A toothed belt in a pool robot bends by 88 degrees round a smooth guide wheel. You design what the wheel turns on, which also sets the belt's tension. Two wheels share a belt, and between them they must trim its path by at least 8 mm, in steps below 1 mm, by hand and without spare parts.

Datum: the shoulder at the foot of the chassis post, z outward, in mm. The post is a hexagon, 11 across flats up to z 21.3, with a slight taper and a 10 mm round tip beyond. The acetal wheel lies from z 0.3 to 19.8; its bore is 24.3 at the inner end and 24.7 at the outer. A cover's socket comes down over the tip to z 21.8.

The belt presses the wheel with up to 280 N at 46 rpm, in water with sand. Four in each robot, 120,000 a year.

An eccentric sleeve does both jobs. The wheel turns on its round outside, and the post sits 2 mm off its centre. To reset the belt, you draw the sleeve off, turn it and push it back.

The belt bends by 88 degrees, so 1 mm of wheel movement changes its path by about 1.4 mm. Each sleeve moves its wheel by 4 mm, and the pair covers about 10 mm. A twelve-point socket gives settings every 30 degrees instead of 60, and two sleeves set separately give the fine steps.

The outside is 24 mm with the wheel bore's taper, which leaves 0.15 mm all round. At 280 N the pressure is 280 / (24 x 19.5) = 0.6 MPa, low enough for PP on wet acetal. A 29 mm head keeps the wheel on, and the cover keeps the sleeve on. The thick side is cored out beside a rib, so that the moulding doesn't sink.

The model, in FreeCAD:

```python
"""Tension sleeve. The guide wheel's journal: an eccentric sleeve with a twelve-point socket, which is drawn off its post and turned to set the belt.

The shoulder at the foot of the post is at z = 187.5 here, and the wheel turns about x = y = 0.
"""

import math
import FreeCAD as App
import Part
from FreeCAD import Vector

GAP = 0.3  # play between mouldings
SEAT_DRAFT = 0.6  # in holes and on spigots
BELT_X0 = 189
BELT_W = 16
GUIDE_X0, GUIDE_X1 = BELT_X0 - 1.2, BELT_X0 + BELT_W + 2.3
POST_FLATS = 11
TENSIONER_D = 24
ECCENTRIC = 2


def lean(length, draft):
    return abs(length) * math.tan(math.radians(draft))


def polar(r, degrees):
    return r * math.cos(math.radians(degrees)), r * math.sin(math.radians(degrees))


def rect(u0, u1, v0, v1):
    return [(u0, v0), (u1, v0), (u1, v1), (u0, v1)]


def outline(corners, level):
    """A closed wire of lines, square to z."""
    points = [Vector(u, v, level) for u, v in corners]
    return Part.makePolygon(points + points[:1])


def prism(first, last, start, end):
    """A solid along z, from one outline at its start to another at its end."""
    return Part.makeLoft([outline(first, start), outline(last, end)], True, True)


def peg(at, d, start, end, draft):
    """A round boss or hole along z, d across at its start."""
    length = end - start
    return Part.makeCone(d / 2, d / 2 - lean(length, draft), length, Vector(*at, start))


def turned(*profile):
    """A profile (r, z) revolved about z."""
    points = [Vector(u, 0, v) for u, v in profile]
    face = Part.Face(Part.makePolygon(points + points[:1]))
    return face.revolve(Vector(0, 0, 0), Vector(0, 0, 1), 360)


def both_ends(*solids):
    return [*solids, *(s.mirror(Vector(0, 0, 0), Vector(0, 1, 0)) for s in solids)]


def hexagon(across_flats):
    return [polar(across_flats / math.sqrt(3), 60 * k) for k in range(6)]


foot, neck, head, r = GUIDE_X0 - GAP, GUIDE_X1 + 0.2, GUIDE_X1 + 1.7, TENSIONER_D / 2
flats, post = POST_FLATS + 0.2, (ECCENTRIC, 0)
socket = prism(hexagon(flats), hexagon(flats - 2 * lean(head - foot, 0.55)), foot, head)

sleeve = turned((0, foot), (r - 0.5, foot), (r, foot + 0.7), (r + 0.2, neck), (r + 2.5, neck), (r + 2.5, head), (0, head))
sleeve = sleeve.cut([socket.rotated(Vector(0, 0, 0), Vector(0, 0, 1), turn).translated(Vector(*post, 0)) for turn in (0, 30)])

# the thick side is cored out, but for a rib
pocket = peg((0, 0), TENSIONER_D - 3.2, foot, neck - 0.5, SEAT_DRAFT).cut(peg(post, POST_FLATS + 4.6, foot, neck, -SEAT_DRAFT))
inset = lean(neck - foot, SEAT_DRAFT)
side = prism(rect(-r, 3.5, 0.7, r), rect(-r + inset, 3.5 - inset, 0.7 + inset, r - inset), foot, neck)
sleeve = sleeve.cut(both_ends(pocket.common(side)))

result = sleeve
Part.show(result)
```
